Design the half housing that carries the works of a pull-cord toy motor, 50,000 a year. From the drum's axis at the parting plane, x is rearward, y up, and this half toward -z. It seats a 2 mm drum shaft ending at z -9, and a spiral spring of 10.4 mm radius from z -7.45 to -2.45, whose outer hook (0.9 mm radius, centred at x -11.2, y 0) pulls with 42 N mm. The drum's 23 mm flange runs at z -2.2. At (6.1, -22.3) a dry 18 mm journal spins from z -7.45 to -5.85, and its 4.5 mm hub reaches down to z -8.15. A 1.5 mm idler shaft, ending at z -3 under a gear that stands at z 2.45, slides 1.5 mm from (-2.4, -13.8) toward 170 degrees. The 0.8 mm cord leaves rearward at y 3.5. The motor stands on a base at y -33.4, whose 5 mm post, 7 mm high, at x -6, z -12.8, leans 5 degrees forward; its screw takes 47 N. A 14.4 mm hole in card at y 16.6, x -6.5, steadies the top.

One ABS moulding, parted at z = 0 and drawn straight out, replaces a frame with separate bearings. Walls are 1.2 mm.

- The spring sits in a round chamber of 10.5 mm radius. Its outer hook hangs on the round end of a notch, and the chamber's rim is the drum's thrust face.
- The journal runs in an 18.3 mm ring with a 1 mm ledge, which holds the rotor upright until the motor is closed.
- The idler's shaft slides in a slot at the top of a pillar, cored from outside to keep its walls even.
- Two corner posts have 4.4 mm spigots that line up the other half, and pilots for its screws.
- The foot is a saddle with 0.2 mm of play on each side of its post, and a 2 mm seat under the screw.
- Half of a 14 mm stud and half of the rounded 1.5 mm cord hole lie at the parting.

CAD program (CadQuery, mm):

```python
"""Motor case."""

from math import cos, radians, sin, tan
import cadquery as cq

HEM_Z = 31.5
BODY_H = 48.5
FLOOR_T = 1.5
DRAFT, ROOT_R = 1, 0.4  # of moulded walls, and the blend at the foot of ribs and bosses
MOUNT_X, MOUNT_Y, MOUNT_D, MOUNT_H = 12.8, -6, 5, 7
FOOT_T, FOOT_PLAY, FOOT_LIFT = 2, 0.2, 0.3  # a foot is a saddle that straddles its post
INNER_LEAN = 5
CASE_D, CASE_H, CASE_HALF, CASE_WALL, CASE_CORNER_R = 34, 47.5, 10, 1.2, 3.5
CASE_TOP = 14.1  # above the drum's axis
STUD_D, STUD_Y, STUD_H, STUD_CHAMFER = 14, -6.5, 3.5, 1.2
BOSS_Z, PILLAR_Z = 7.6, 2.3  # faces of the bearings
RUN_PLAY, SEAT_PLAY, END_PLAY, LEAD_IN = 0.15, 0.1, 0.15, 0.3  # end play is at each end
FUNNEL = 0.4  # the lead-in of what is joined blind: the drum shaft's seat, the spring's chamber and the spigots
PILOT_D = 1.6
PILOT_DEPTH = 8
CLEAR_D = 2.3
POST_D, SPIGOT_D, SPIGOT_H = 6.2, 4.4, 2.5  # the spigots enter the cover 1.1 before the shafts do
GUIDE_D, GUIDE_Y = 1.5, 3.5  # the cord's way out
MODULE = 0.5
DRUM_TEETH, WHEEL_TEETH, PINION_TEETH = 48, 40, 8  # 6 x 5: the rotor runs 30 times as fast as the drum
FURTHER = 0.1
IDLER_ANGLE, ROTOR_ANGLE = 260, 315  # from drum to idler, and from idler to rotor
SLOT_TRAVEL = 1.5  # it parts idler and pinion by 1.25; their teeth are 0.9 deep in mesh
GROOVE_Z = -1.2
FLANGE_T = 1
ARBOR_D = 6
JOURNAL_D = 18
JOURNAL_W = 1.6
JOURNAL_PLAY = 0.3
LEDGE_W = 1
DRUM_SHAFT_D, SHAFT_D, SHAFT_L, IDLER_SHAFT_L = 2, 1.5, 18, 12
STRIP_T = 0.2
HALF_COILS = 31
COIL_STEP = 0.24
HOOK_R = 0.9
CHAMBER_NOTCH, CHAMBER_RIBS, CHAMBER_RIB_T = 3, 4, 0.9


def polar(length, angle, start=(0, 0)):
    return (start[0] + length * cos(radians(angle)), start[1] + length * sin(radians(angle)))


TOP_Z = HEM_Z + BODY_H
FLOOR_Z = HEM_Z - FLOOR_T
BLOCK_Z = FLOOR_Z  # the top of the base that the motor stands on
DRUM_Z = BLOCK_Z + CASE_H - CASE_TOP
FOOT_W, FOOT_REACH = MOUNT_D + 2 * (FOOT_PLAY + CASE_WALL), MOUNT_X + MOUNT_D / 2
INSIDE_Z = CASE_HALF - CASE_WALL
FACE_Z = BOSS_Z - END_PLAY
SEAT_Z = SHAFT_L / 2 + END_PLAY
SLOT_FLOOR_Z = SHAFT_L / 2 - IDLER_SHAFT_L - END_PLAY
IDLER_AT = polar(MODULE * (DRUM_TEETH + PINION_TEETH) / 2, IDLER_ANGLE)
ROTOR_AT = polar(MODULE * (WHEEL_TEETH + PINION_TEETH) / 2 + FURTHER, ROTOR_ANGLE, IDLER_AT)
SLOT_ANGLE = IDLER_ANGLE - 90
SLOT_AT = polar(SLOT_TRAVEL / 2, SLOT_ANGLE, IDLER_AT)
CORNER_X = CASE_D / 2 - CASE_CORNER_R
SCREWS_AT = [(CORNER_X, CASE_TOP - CASE_CORNER_R), (-CORNER_X, CASE_TOP - CASE_H + CASE_CORNER_R)]
GUIDE_X = (CASE_D - CASE_WALL) / 2
COIL_RADII = [(ARBOR_D + STRIP_T) / 2 + k * COIL_STEP for k in range(HALF_COILS)]
CHAMBER_R = COIL_RADII[-1] + STRIP_T / 2
JOURNAL_TOP = JOURNAL_W - FACE_Z


def blend_feet(part, z):
    """Blends the ribs and bosses that stand free on the floor at that height."""
    floors = [face for face in part.faces("|Z").vals() if abs(face.Center().z - z) < 0.01]
    edges = [edge for floor in floors for wire in floor.innerWires() for edge in wire.Edges()]
    return part.newObject(edges).fillet(ROOT_R)


def case_form(side, inset=0):
    """The outside of the half on that side of the parting, or with inset its hollow."""
    section = (
        cq.Sketch()
        .rect(CASE_D - 2 * inset, CASE_H - 2 * inset)
        .vertices()
        .fillet(CASE_CORNER_R - inset)
        .reset()
    )
    form = (
        cq.Workplane("XY", origin=(0, CASE_TOP - CASE_H / 2, 0))
        .placeSketch(section)
        .extrude(side * (CASE_HALF - inset), taper=DRAFT)
        .faces(">Z" if side > 0 else "<Z")
        .edges()
        .fillet(1.5 * CASE_WALL - inset)
    )
    # half of the stud, hollow like the rest
    r, top, crown = STUD_D / 2 - inset, TOP_Z + STUD_H - DRUM_Z - inset, STUD_CHAMFER - inset / 2
    stud = (
        cq.Workplane("XY", origin=(STUD_Y, 0, 0))
        .polyline([(0, 0), (r, 0), (r, top - LEAD_IN - crown), (r - crown, top - LEAD_IN), (0, top)])
        .close()
        .revolve(180, (0, 0, 0), (0, -side, 0))
    )
    return form.union(stud)


def foot(side):
    """The saddle on that half's side. It is drawn with its half of the mould, so its screw has an open slot."""
    root = CASE_HALF - 1.5 * CASE_WALL
    slope = tan(radians(DRAFT / 2))
    draft, tip_draft = (MOUNT_X - root) * slope, (FOOT_REACH - MOUNT_X) * slope  # it has its sizes at the screw
    half, top = FOOT_W / 2 + draft, MOUNT_H + FOOT_T + draft
    lean = radians(INNER_LEAN)
    # the underside is level once the saddle leans
    left_y, right_y = [(FOOT_LIFT - x * sin(lean)) / cos(lean) for x in (-half, half)]
    saddle = (
        cq.Workplane("XY", origin=(0, 0, side * root))
        .polyline([
            (-half, left_y),
            (half, right_y),
            (half, top - CASE_WALL),
            (half - CASE_WALL, top),
            (CASE_WALL - half, top),
            (-half, top - CASE_WALL),
        ])
        .close()
        .extrude(side * (FOOT_REACH - root), taper=DRAFT / 2)
    )
    hollow = (
        cq.Workplane("XY", origin=(0, 0, side * FOOT_REACH))
        .rect(FOOT_W - 2 * CASE_WALL + 2 * tip_draft, 2 * (MOUNT_H + tip_draft))
        .extrude(-side * (FOOT_REACH - root), taper=DRAFT / 2)
    )
    screw = cq.Workplane("XZ", origin=(0, MOUNT_H, side * MOUNT_X))
    hole = screw.circle(CLEAR_D / 2).extrude(2 * FOOT_T, both=True)
    root_w, tip_w = CLEAR_D, CLEAR_D + LEAD_IN
    slot = (
        cq.Workplane("XZ", origin=(0, MOUNT_H, side * MOUNT_X))
        .polyline([(-root_w / 2, 0), (root_w / 2, 0), (tip_w / 2, side * MOUNT_D), (-tip_w / 2, side * MOUNT_D)])
        .close()
        .extrude(2 * FOOT_T, both=True)
    )
    return (
        saddle.cut(hollow)
        .cut(hole)
        .cut(slot)
        .rotate((0, 0, 0), (0, 0, 1), INNER_LEAN)
        .translate((MOUNT_Y, CASE_TOP - CASE_H, 0))
    )


def cord_guide():
    """The rounded hole that the cord leaves by; each half has half of it."""
    r, flare = GUIDE_D / 2, CASE_WALL / 2
    return (
        cq.Workplane("XY", origin=(GUIDE_X, GUIDE_Y, 0))
        .moveTo(-CASE_WALL, 0)
        .lineTo(CASE_WALL, 0)
        .lineTo(CASE_WALL, r + flare)
        .lineTo(flare, r + flare)
        .threePointArc((0, r), (-flare, r + flare))
        .lineTo(-CASE_WALL, r + flare)
        .close()
        .revolve(360, (0, 0, 0), (1, 0, 0))
    )


def pin(at, d, start, end, taper=DRAFT):
    """A round boss or cored hole, d across at start and narrowing toward end."""
    return cq.Workplane("XY", origin=(*at, start)).circle(d / 2).extrude(end - start, taper=taper)


def peg(at, d, start, end):
    """A drafted boss, d across at its foot, with a chamfered top that finds its hole."""
    r, height = d / 2, end - start
    top_r = r - height * tan(radians(DRAFT))
    return (
        cq.Workplane("XZ", origin=(*at, start))
        .polyline([(0, 0), (r, 0), (top_r, height - FUNNEL), (top_r - FUNNEL, height), (0, height)])
        .close()
        .revolve(360, (0, 0, 0), (0, 1, 0))
    )


def lead_in(at, d, z, way, size=LEAD_IN):
    """The chamfer at the mouth of a hole that goes in that way along z."""
    return cq.Workplane(
        obj=cq.Solid.makeCone(
            d / 2 + size, d / 2 - LEAD_IN, size + LEAD_IN, cq.Vector(*at, z), cq.Vector(0, 0, way)
        )
    )


def bearing(part, at, d, side):
    """A boss with a blind seat for the end of a shaft."""
    return (
        part.union(pin(at, d + 2 * CASE_WALL, side * BOSS_Z, side * INSIDE_Z, taper=-DRAFT))
        .cut(pin(at, d, side * BOSS_Z, side * SEAT_Z, taper=0))
        .cut(lead_in(at, d, side * BOSS_Z, side, FUNNEL))
    )


def clutch_slot(z, grow=0):
    """The slot that the idler's shaft rides in."""
    width = SHAFT_D + RUN_PLAY + 2 * grow
    return cq.Workplane("XY", origin=(*SLOT_AT, z)).slot2D(SLOT_TRAVEL - RUN_PLAY + width, width, SLOT_ANGLE)


def pillar_hollow():
    """Cores the idler's pillar out from the outside."""
    return clutch_slot(-CASE_HALF, RUN_PLAY).extrude(CASE_HALF + SLOT_FLOOR_Z - CASE_WALL, taper=DRAFT)


chamber_top = GROOVE_Z - FLANGE_T - END_PLAY
case = case_form(-1).union(foot(-1)).cut(case_form(-1, CASE_WALL))
case = case.union(clutch_slot(PILLAR_Z, CASE_WALL).extrude(-PILLAR_Z - INSIDE_Z, taper=-DRAFT))

# the ring that the rotor's journal runs in; until the cover is on, the journal lies on its ledge and holds the rotor upright
ring_d = JOURNAL_D + JOURNAL_PLAY
case = (
    case.union(pin(ROTOR_AT, ring_d + 2 * CASE_WALL, JOURNAL_TOP, -INSIDE_Z, taper=-DRAFT))
    .cut(pin(ROTOR_AT, ring_d, -BOSS_Z, JOURNAL_TOP, taper=-DRAFT / 2))
    .cut(pin(ROTOR_AT, ring_d - 2 * LEDGE_W, -BOSS_Z, -INSIDE_Z))
    .cut(lead_in(ROTOR_AT, ring_d, JOURNAL_TOP, -1))
)
case = bearing(case, (0, 0), DRUM_SHAFT_D + SEAT_PLAY, -1)
case = blend_feet(case, -INSIDE_Z)

# spring chamber: a web ties it to the pillar, and the outer hook hangs on the round end of its notch;
# its rim is the drum's thrust face; until the cover is on, the flange lies on it and holds the drum's shaft upright
web_at = polar(SLOT_TRAVEL / 2, SLOT_ANGLE, polar(CHAMBER_R + CASE_WALL, IDLER_ANGLE))
hook_x = -COIL_RADII[-1] - HOOK_R
chamber = (
    cq.Sketch()
    .circle(CHAMBER_R + CASE_WALL)
    .push([web_at])
    .rect(2 * CASE_WALL, SLOT_TRAVEL + 2 * SHAFT_D, angle=IDLER_ANGLE)
    .reset()
    .circle(CHAMBER_R + SEAT_PLAY, mode="s")
    .push([(hook_x, -CHAMBER_NOTCH / 2)])
    .rect(2 * CHAMBER_NOTCH, CHAMBER_NOTCH, mode="s")
    .reset()
    .push([(hook_x, 0)])
    .circle(HOOK_R - STRIP_T / 2)
    .reset()
    .clean()
)
case = case.union(
    cq.Workplane("XY", origin=(0, 0, -INSIDE_Z)).placeSketch(chamber).extrude(INSIDE_Z + chamber_top, taper=DRAFT)
)
case = case.cut(lead_in((0, 0), 2 * (CHAMBER_R + SEAT_PLAY), chamber_top, -1, FUNNEL))

# ribs that carry the spring level with the bearing's face
rib_l = CHAMBER_R + CASE_WALL / 2 - DRUM_SHAFT_D
case = case.union(
    cq.Workplane("XY", origin=(0, 0, -INSIDE_Z))
    .polarArray(DRUM_SHAFT_D + rib_l / 2, 180 / CHAMBER_RIBS, 360, CHAMBER_RIBS)
    .rect(rib_l, CHAMBER_RIB_T)
    .extrude(INSIDE_Z - BOSS_Z)
)

# the idler's slot, in the top of its pillar
case = (
    case.cut(clutch_slot(PILLAR_Z).extrude(SLOT_FLOOR_Z - PILLAR_Z))
    .cut(clutch_slot(PILLAR_Z, LEAD_IN / 2).extrude(-LEAD_IN / 2, taper=45))
    .cut(pillar_hollow())
)

# screw posts, each with a spigot for the cover
for at in SCREWS_AT:
    case = (
        case.union(pin(at, POST_D, 0, -INSIDE_Z, taper=-DRAFT))
        .union(peg(at, SPIGOT_D, 0, SPIGOT_H))
        .cut(pin(at, PILOT_D, 0, -PILOT_DEPTH, taper=0.6 * DRAFT))
        .cut(pin(at, PILOT_D, 0, SPIGOT_H, taper=-0.6 * DRAFT))
        .cut(lead_in(at, PILOT_D, SPIGOT_H, -1))
    )

result = case.cut(cord_guide())
```
